One shaft is to serve three joints of a robotic mower, both drive wheels and the cutter's swing arm, so 300,000 are needed a year; lengths are in mm outward from the gearmotor's face. The gearmotor's socket is 12.05 across with flats 9.05 apart and reaches to -8.5, two 12 x 28 x 8 ball bearings sit at 3.5 to 11.5 and 18 to 26, and a 12 mm lip seal runs at 27.5 to 32.5. The hub, 10.06 in bore with flats 8.26 apart, lies from 34 to 50 and is clamped by an M8 lock nut on a 1.6 mm washer, all short of a cover at 65.5; the worst loads are 8 N m and a 200 N bump at 43, in wet grass.

Water reaches the shaft outside the seal, so it is stainless; grade 303 turns freely, which counts at 300,000 a year. It is turned from both ends, then the flats are milled.

A 15 mm collar between the bearings takes end loads both ways. The bump bends the shaft most at the outer bearing: 200 x 21 / 170 mm³ = 25 MPa. Torque is worst at the hub's flats. Even a round of only 8.15 mm would see 75 MPa at 8 N m.

The flats are 8.95 and 8.15 apart, about 0.1 under their sockets, so the parts slide together by hand. The 12 mm shaft steps down to 10 at 34, which gives the hub a shoulder. The 10 mm seat ends at 49, 1 mm inside the hub, so the nut clamps the hub and not the shaft. Grooves at the shoulder and the thread give the tools room to run out.

The part in OpenSCAD (millimetres):

```openscad
// Drive shaft.

$fn = 96;

SHAFT_D = 12;
SHAFT_FLATS = 9;
SHAFT_COLLAR = [11.5, 18];
SHAFT_HUB = [34, 50];
SHAFT_ENDS = [-8, 62];
SHAFT_THREAD = 8;
SHAFT_COLLAR_D = 15;
SOCKET_MOUTH = 1.5;
THREAD_RELIEF = [6.2, 2.5];
FLAT_PLAY = 0.05;  // both pairs of flats are milled so much under size
HUB_SEAT = [10, 8.2];
HUB_NIP = 1;

// The turned outline (r, z), from the motor's end to the thread's.
module shaft_profile() {
    z0 = SHAFT_ENDS[0];
    z1 = SHAFT_ENDS[1];
    c0 = SHAFT_COLLAR[0];
    c1 = SHAFT_COLLAR[1];
    shoulder = SHAFT_HUB[0];
    end = SHAFT_HUB[1] - HUB_NIP;
    groove = THREAD_RELIEF[1];
    r = SHAFT_D / 2;
    collar = SHAFT_COLLAR_D / 2;
    seat = HUB_SEAT[0] / 2;
    thread = SHAFT_THREAD / 2;
    neck = THREAD_RELIEF[0] / 2;

    polygon([
        [0, z0],
        [r - 0.6, z0], [r, z0 + 0.6],
        [r, c0], [collar, c0], [collar, c1], [r, c1],
        [r, shoulder - 0.3], [r - 0.3, shoulder],
        [seat - 0.2, shoulder], [seat - 0.2, shoulder + groove],
        [seat, shoulder + groove], [seat, end - 0.6], [seat - 0.6, end],
        [neck, end], [neck, end + groove],
        [thread, end + groove], [thread, z1 - 0.9], [thread - 0.9, z1],
        [0, z1]
    ]);
}

// The material outside a pair of flats, from z0 to z1.
module flats(across, z0, z1) {
    for (side = [0, 1])
        mirror([0, side, 0])
            translate([-10, across / 2, z0])
                cube([20, 10 - across / 2, z1 - z0]);
}

difference() {
    rotate_extrude() shaft_profile();
    flats(SHAFT_FLATS - FLAT_PLAY, SHAFT_ENDS[0] - 1, SOCKET_MOUTH);
    flats(HUB_SEAT[1] - FLAT_PLAY, SHAFT_HUB[0], SHAFT_HUB[1]);
}
```
